- Returns a toothed belt at the far end of a gantry's travel axis.
- Datum: the idler's centre, on its axis.
- The belt is 50 wide and runs centred. Its teeth point inward. On the drive pulley they seat on groove floors at a radius of 47.65, which is 2.35 under the pulley's tooth tips; the idler's running surface must be level with those floors, so that the belt runs parallel to the travel.
- Two sealed 6204 bearings (20 x 47 x 14) sit with their outer faces at ±32. Their inner rings stand still on a fixed axle with a 26 mm shoulder between them.
- Fork arms stand at ±37; the fork's back is 90 from the axis.
- Load 6 kN, always from the same side. Belt speed up to 2 m/s; on average 61 turns a minute.
- Wood dust. One per machine, 12 a year.

The load stands still while the idler turns, so the outer rings carry the tight fit. Their seats are 47 N7, 14 deep, each with a shoulder 3 high. Each bearing takes 3 kN. With a rating of 12.7 kN that gives (12.7/3)³ = 76 million turns, about 20,000 hours at 61 a minute.

The track is plain, because the idler passes on no torque. The belt's teeth ride on it, so its diameter is 95.3, level with the pulley's groove floors at a radius of 47.65. A track of 100, level with the pulley's tooth tips, would hold the belt 2.35 too far out, and the belt's runs would not be parallel to the travel. The track is 56 wide, which leaves the belt 3 a side. Flanges 4 thick and 116 in diameter stop it from walking off. The body is 64 wide, flush with the bearings, and clears the fork arms by 5.

At twelve a year I turn it from 120 mm S235 bar. The track, bore and first seat are cut in one holding. The second seat is bored in soft jaws, so that both run true. A 41 mm bore joins the seats.

The model, in OpenSCAD:

```openscad
// Idler.

$fn = 180;

B6204 = [47, 14];  // d, w
SEAT_TIGHT = 0.02;  // the outer rings turn, and sit in N7 seats; the inner rings stand, and slide onto h6
PULLEY_D = 100;
GROOVE_DEPTH = 2.35;  // from the pulley's tooth tips to its groove floors, with which the idler's track is level
PULLEY_W = 56;
RIM_D = 116;
IDLER_W = 64;

// Half of the flanged idler, from its middle to one end: outside, then inside.
function idler_profile() =
    let (end = IDLER_W / 2)
    concat(
        [
            [PULLEY_D / 2 - GROOVE_DEPTH, PULLEY_W / 2],
            [RIM_D / 2, PULLEY_W / 2],
            [RIM_D / 2, end]
        ],
        [for (p = bearing_seat(B6204)) [p[0], p[1] + end]]
    );

// A seat with its lead-in and shoulder, from a face at z = 0.
function bearing_seat(bearing) =
    let (d = bearing[0], w = bearing[1], r = (d - SEAT_TIGHT) / 2)
    [[r + 0.5, 0], [r, -0.5], [r, -w], [d / 2 - 3, -w]];

module idler() {
    half = idler_profile();
    rotate_extrude()
        polygon(concat(
            half,
            [for (i = [len(half) - 1 : -1 : 0]) [half[i][0], -half[i][1]]]
        ));
}

idler();
```
